A robot's turret may turn slightly more than once round before it is stopped. A lever on the fixed base makes this possible: the turret's striker tips it over, and it then lands on the base through a crash pad. Heights count from the lever's pivot axis.

- Pivot: a 32 mm journal with 26 mm between base and pin head.
- The lever leans 18° to either side, and up to about 13° more as the pad is squeezed.
- Striker: 50 mm wide with upright flanks; its foot passes 141 mm up. The turret's rim passes 174 mm up.
- Pads: one on each flank, 90 mm long, centred 79 mm up, each held by two M4 screws 32 mm apart.
- Load in a crash: 100 kN on the pad.
- 500 a year, among chips and oil.

The striker pushes about 150 mm up and the pad answers at 79 mm, so 100 kN on the pad means 53 kN at the head. The lever bends most beside the pad: 53 kN x 71 mm = 3.8 kNm. A section of 25 x 44 mm then sees about 470 MPa before the screw holes are counted. Structural steel would yield, so I take 42CrMo4 plate, already hardened and tempered.

The shape is flat, so it is cut by water jet; only the four M4 holes are drilled and tapped afterwards. A laser would leave a hard skin, prone to cracks, on the flanks, where the lever is stressed most and the taps go in. At 25 mm thick it has 0.5 mm of play on each side. Rolled plate may be more than 1 mm too thick and would jam under the pin's head, so its faces are ground to 25 ± 0.2 mm before it is cut.

The head's flanks flare by 24°. As the lever leans 18° and then further, they stand nearly upright and meet the striker almost flat. The top, at 166 mm, clears the rim. The heel widens to 54 mm, which leaves nearly 11 mm round the 32.5 mm bore.

The model, in OpenSCAD:

```openscad
// Stop dog, drawn lying flat: the pivot's axis is Z, and heights run along Y.

$fn = 96;
eps = 0.5;

// M4 screws of the pads
PITCH = 0.7;
TAP_DRILL = 3.3;
PAD_BOLT_D = 4;
PAD_BOLT_LENGTH = 10;
PAD_BOLT_GRIP = 3;
PAD_BOLT_X = [-16, 16];

DOG_T = 25;
DOG_WIDTH = 44;
DOG_LENGTH = 166;
DOG_PAD_Z = 79;
DOG_PLAY = 0.5;
DOG_PIN_D = 32;
DOG_HALF = [  // heel, back, neck and head: x, y, radius
    [27, -27, 26],
    [27, 12, 20],
    [DOG_WIDTH / 2, 28, 20],
    [DOG_WIDTH / 2, DOG_LENGTH - 38, 10],
    [15, DOG_LENGTH - 22, 12],
    [25, DOG_LENGTH, 4]
];

function xy(p) = [p[0], p[1]];
function unit(v) = v / norm(v);

// The arc that rounds corner p, between corners before and after.
function corner_arc(before, p, after) =
    let (
        come = unit(xy(p) - xy(before)),
        on = unit(xy(after) - xy(p)),
        turn = atan2(cross(come, on), come * on),
        centre = xy(p) + (on - come) * p[2] / abs(sin(turn)),
        r = sign(turn) * p[2],
        start = atan2(come[1], come[0]),
        steps = ceil(abs(turn) / 360 * $fn)
    )
    [for (i = [0:steps])
        let (a = start + turn * i / steps)
        centre + r * [sin(a), -cos(a)]];

// An anticlockwise polygon of corners [x, y, radius].
module rounded(corners) {
    n = len(corners);
    polygon([for (k = [0:n - 1])
        each corner_arc(corners[(k + n - 1) % n], corners[k], corners[(k + 1) % n])]);
}

// A blind tapped hole, down from the origin.
module tapped() {
    r = PAD_BOLT_D / 2;
    core = TAP_DRILL / 2;
    depth = ceil(PAD_BOLT_LENGTH - PAD_BOLT_GRIP + 1.6 * PITCH);
    drilled = depth + 2 * PITCH;
    rotate_extrude()
        polygon([
            [0, eps], [0, -drilled - core * tan(20)],
            [core, -drilled], [core, -depth],
            [r, -depth], [r, eps]
        ]);
}

module stop_dog() {
    last = len(DOG_HALF) - 1;
    other_half = [for (k = [last:-1:0])
        [-DOG_HALF[k][0], DOG_HALF[k][1], DOG_HALF[k][2]]];
    linear_extrude(DOG_T)
        difference() {
            rounded(concat(DOG_HALF, other_half));
            circle(d = DOG_PIN_D + DOG_PLAY);
        }
}

difference() {
    stop_dog();
    for (s = [1, -1], x = PAD_BOLT_X)
        translate([s * DOG_WIDTH / 2, DOG_PAD_Z + x, DOG_T / 2])
            rotate([0, s * 90, 0])
                tapped();
}
```
